This is the moving top of a low pallet shuttle, 200 a year: it takes 1,500 kg on two bands 154 mm wide, centred 380 mm either side of the middle, and travels 40 mm down and up, with 2 mm more at each end. It lies on two lengthwise beams, 70 mm wide and centred at ±343 mm, with M5 threads at y = 346 mm and x = -416, -101, 124 and 439 mm, and the same turned half round on the other side. At its lowest, its top is 166 mm above the rails and 96 mm above the axles of eight 140 mm wheels, which stand at x = ±231 and ±439 mm, from 435 to 470 mm out; fixed hoods begin at x = ±553 mm, the rails' webs stand at ±475 mm, and in the lowered working position a sensor on each side looks out 128 to 140 mm below the top, within 49 mm of the middle.

Half of each load band lies outside its beam, so a flat plate would sag at its edges. I bend the sides of a 4 mm S235 sheet down into skirts 148 mm deep, which stiffen those edges and close off the wheels. They still clear the rails by 18 mm at the lowest point. Aprons 50 mm deep do the same at the ends.

At 1,100 x 930 mm the deck leaves 3 mm to each hood and 10 mm to each web. The wheels reach through the skirts, so each gets a round-topped arch 146 mm wide. At the lowest point the arch is concentric with the wheel, 3 mm off it round the top. A cut-out 21 mm high in the middle of each skirt keeps the sensor's view open.

All openings are laser cut in the flat. The screw holes are 6.6 mm for M5, because a bent sheet this size must find its threads.

The part in CadQuery (millimetres):

```python
"""Deck."""

import cadquery as cq

DECK_L, DECK_W, DECK_TOP, DECK_T = 1100, 930, 208, 4  # the deck stands raised
SKIRT_Z, APRON_Z = 60, 158
ARCH_W, ARCH_TOP = 146, 185
CUTOUT_W, CUTOUT_TOP_W, CUTOUT_H = 142, 108, 21
SKIRT_SLOT_X, SKIRT_SLOT_W, SKIRT_SLOT_H = 521, 8, 22
TREAD_Y = 380
LOZENGE_PITCH = 45
DECK_SCREW_COLUMNS = (-9, -2, 3, 10)
INNER_X, OUTER_X = 231, 439
COARSE = {5: 6.6, 6: 7, 8: 10, 10: 12}  # where bent or rolled pieces must find their place
BOTH = (-1, 1)

AXLE_XS = (-OUTER_X, -INNER_X, INNER_X, OUTER_X)
DECK_SCREWS = [(LOZENGE_PITCH * (column - 1 / 4), TREAD_Y - LOZENGE_PITCH * 3 / 4) for column in DECK_SCREW_COLUMNS]

bend = 2 * DECK_T


def folded(plane, width, foot, length):
    """The top sheet with a flange bent down to foot on either side."""
    w, t, top = width / 2, DECK_T, DECK_TOP
    return (
        cq.Workplane(plane)
        .moveTo(w, foot)
        .lineTo(w, top - bend)
        .tangentArcPoint((w - bend, top), relative=False)
        .lineTo(bend - w, top)
        .tangentArcPoint((-w, top - bend), relative=False)
        .lineTo(-w, foot)
        .lineTo(t - w, foot)
        .lineTo(t - w, top - bend)
        .tangentArcPoint((bend - w, top - t), relative=False)
        .lineTo(w - bend, top - t)
        .tangentArcPoint((w - t, top - bend), relative=False)
        .lineTo(w - t, foot)
        .close()
        .extrude(length / 2, both=True)
    )


deck = folded("YZ", DECK_W, SKIRT_Z, DECK_L - 2 * bend).union(folded("XZ", DECK_L, APRON_Z, DECK_W - 2 * bend))

# skirts and aprons run on past the bends and close the corners to a seam
skirts = (
    cq.Workplane("XY", origin=(0, 0, SKIRT_Z))
    .pushPoints([(0, s * (DECK_W - DECK_T) / 2) for s in BOTH])
    .rect(DECK_L, DECK_T)
    .extrude(DECK_TOP - bend - SKIRT_Z)
)
aprons = (
    cq.Workplane("XY", origin=(0, 0, APRON_Z))
    .pushPoints([(s * (DECK_L - DECK_T) / 2, 0) for s in BOTH])
    .rect(DECK_T, DECK_W - 2 * DECK_T - 2)
    .extrude(DECK_TOP - bend - APRON_Z)
)
deck = deck.union(skirts).union(aprons)

# openings through both skirts
arches = (
    cq.Workplane("XZ")
    .pushPoints([(x, 0) for x in AXLE_XS])
    .slot2D(2 * ARCH_TOP, ARCH_W, 90)
    .extrude(DECK_W, both=True)
)
slots = (
    cq.Workplane("XZ")
    .pushPoints([(s * SKIRT_SLOT_X, SKIRT_Z) for s in BOTH])
    .slot2D(2 * SKIRT_SLOT_H, SKIRT_SLOT_W, 90)
    .extrude(DECK_W, both=True)
)
cutout = (
    cq.Workplane("XZ")
    .polyline([
        (CUTOUT_W / 2, SKIRT_Z),
        (CUTOUT_TOP_W / 2, SKIRT_Z + CUTOUT_H),
        (-CUTOUT_TOP_W / 2, SKIRT_Z + CUTOUT_H),
        (-CUTOUT_W / 2, SKIRT_Z),
    ])
    .close()
    .extrude(DECK_W, both=True)
    .edges("|Y")
    .edges(">Z")
    .fillet(4)
)
deck = deck.cut(arches).cut(slots).cut(cutout)

screw_holes = (
    cq.Workplane("XY", origin=(0, 0, DECK_TOP - bend))
    .pushPoints([(s * x, s * y) for s in BOTH for x, y in DECK_SCREWS])
    .circle(COARSE[5] / 2)
    .extrude(2 * bend)
)
deck = deck.cut(screw_holes)

result = deck
```
